- Carries the charging jack and the power switch in the side of a robot vacuum.
- Datum: machine's centre; x outward through the panel; z from the floor; mm.
- Chassis wall: a notch, y ±23.5, with a recess round it, y ±26.3, z 24.6 upward, whose back face is at x 142.95.
- Two posts at (137.5,±18.5), tops z 25, for 2.9 screws from above.
- An outer skirt, inside radius about 148, shows the panel through an opening, y ±19, up to z 47.
- Jack: M8 thread, 10 mm flange outside, 13 mm hexagon nut inside.
- Rocker switch: snaps into a 13.7 x 8.5 cut-out in a 2 mm wall; bezel 15 x 10.5.
- The owner pushes and pulls a plug daily, up to 30 N. UL 94 V-0.
- 100,000 a year.

The switch's catches ask for a 2 mm wall, so the panel is a flat plate 2 mm thick, 52 mm wide, from the posts' height up to z 49. Top and sides reach past the skirt's opening, and no gap shows.

Pushing a plug in loads the plate inward. Its side edges overlap the notch by 2.5 mm each and rest on the chassis wall, so the wall takes that push and not the screws. Two feet, 8.5 mm wide and 2.1 mm thick, run back to the posts and take the pull, each with a rib along its outer edge. The jack sits 11.5 mm above them, so 30 N bends them with 345 N mm. The foot nearer the jack takes 25.5/37 of that, 238 N mm. A plain foot 8 mm wide would take it on a section of 8 x 2.1² / 6 = 5.9 mm³: 40 MPa in a sharp corner, where PC-ABS pulled daily should stay under about 20 MPa. The skirt catches the plate's upper corners only once they have tipped out by about 0.4 mm, too loose a stop to count on. So each rib is 1.2 mm thick, stands 7 mm above its foot and runs into the plate, with a 1 mm fillet where the tops of foot and rib meet the plate. Foot and rib together have a section modulus of 24 mm³ at the rib's top, which makes 10 MPa; even if the corner doubles that, it stays within 20 MPa. The foot reaches 0.5 mm further on its outer side than on its inner, which leaves the rib 0.5 mm to the screw's head and to the notch.

Jack and switch sit side by side at z 37.5, 15 mm apart, the switch upright. That leaves at least 3 mm between the jack's nut and the switch body, and keeps both inside the opening.

PC-ABS V0 meets the fire class. Moulded along x, the plate, feet, ribs and both cut-outs come in one draw, and only the screw holes need a slide.

The model, in build123d:

```python
"""Socket panel. Its own x points outward."""

import math
from build123d import *

THIN = 2
DRAFT, SLIGHT = 1, 0.6  # degrees on walls, and on ribs and seats
CLEAR = 3.2
SIDES = 1, -1
PANEL_R = 145
PANEL_W = 52
PANEL_TOP = 49
SOCKET_Z, JACK_Y, ROCKER_Y = 37.5, -7, 8
EAR_SEAT = 25
PANEL_SCREWS = [(PANEL_R - 7.5, s * 18.5) for s in SIDES]
FOOT_EDGE, FOOT_RIB_T, FOOT_RIB_H = 23, 1.2, 7  # outer edge of the feet, and the rib that stands along it
CORNER = 1  # radius where the tops of feet and ribs meet the plate


def lean(height, angle=DRAFT):
    return abs(height) * math.tan(math.radians(angle))


def drafted(outline, z0, z1, angle=DRAFT):
    """The outline at z0 drawn to z1, narrowing by the angle."""
    solid = Solid.extrude(outline.moved(Location((0, 0, z0))), (0, 0, z1 - z0))
    if not angle:
        return solid
    walls = [f for f in solid.faces() if abs(f.normal_at().Z) < 1e-6]
    return solid.draft(walls, Plane((0, 0, z0), z_dir=(0, 0, z1 - z0)), angle)


def rounded(x0, x1, y0, y1, r=0):
    face = Face.make_rect(abs(x1 - x0), abs(y1 - y0)).moved(Location(((x0 + x1) / 2, (y0 + y1) / 2, 0)))
    return face.fillet_2d(r, face.vertices()) if r else face


def post(x, y, z0, z1, d, angle=DRAFT):
    """Round, d across at z0, narrowing toward z1."""
    plane = Plane((x, y, z0), x_dir=(1, 0, 0), z_dir=(0, 0, z1 - z0))
    if not angle:
        return Solid.make_cylinder(d / 2, abs(z1 - z0), plane)
    return Solid.make_cone(d / 2, d / 2 - lean(z1 - z0, angle), abs(z1 - z0), plane)


def along_x(face, x0, x1, angle=0):
    """An outline in (y, z), drawn from x0 to x1."""
    return drafted(face, x0, x1, angle).moved(Location(Plane.YZ))


def disc(r, x=0, y=0):
    return Face(Wire.make_circle(r)).moved(Location((x, y, 0)))


inside, foot_top = PANEL_R - THIN, EAR_SEAT + THIN + 0.05
with BuildPart() as panel:
    add(along_x(rounded(-PANEL_W / 2, PANEL_W / 2, EAR_SEAT - 0.1, PANEL_TOP), PANEL_R, inside))
    add([along_x(rounded(y - math.copysign(4, y), math.copysign(FOOT_EDGE, y), EAR_SEAT - 0.05, foot_top), inside, x - 4, SLIGHT) for x, y in PANEL_SCREWS])
    add([along_x(rounded(math.copysign(FOOT_EDGE - FOOT_RIB_T, y), math.copysign(FOOT_EDGE, y), EAR_SEAT + 1, foot_top + FOOT_RIB_H), inside, x - 4, SLIGHT) for x, y in PANEL_SCREWS])  # ribs that take the pull on a plug
    fillet([e for e in panel.edges().filter_by(Axis.Y) if abs(e.center().X - inside) < 1e-3 and foot_top - 0.01 < e.center().Z < PANEL_TOP - 1], CORNER)
    add([post(x, y, EAR_SEAT - 1, EAR_SEAT + 3, CLEAR, 0) for x, y in PANEL_SCREWS], mode=Mode.SUBTRACT)
    add([along_x(disc(4.1, JACK_Y, SOCKET_Z), inside, PANEL_R), along_x(rounded(ROCKER_Y - 4.25, ROCKER_Y + 4.25, SOCKET_Z - 6.85, SOCKET_Z + 6.85), inside, PANEL_R)], mode=Mode.SUBTRACT)  # 13.7 x 8.5 rocker cut-out

result = panel.part
```
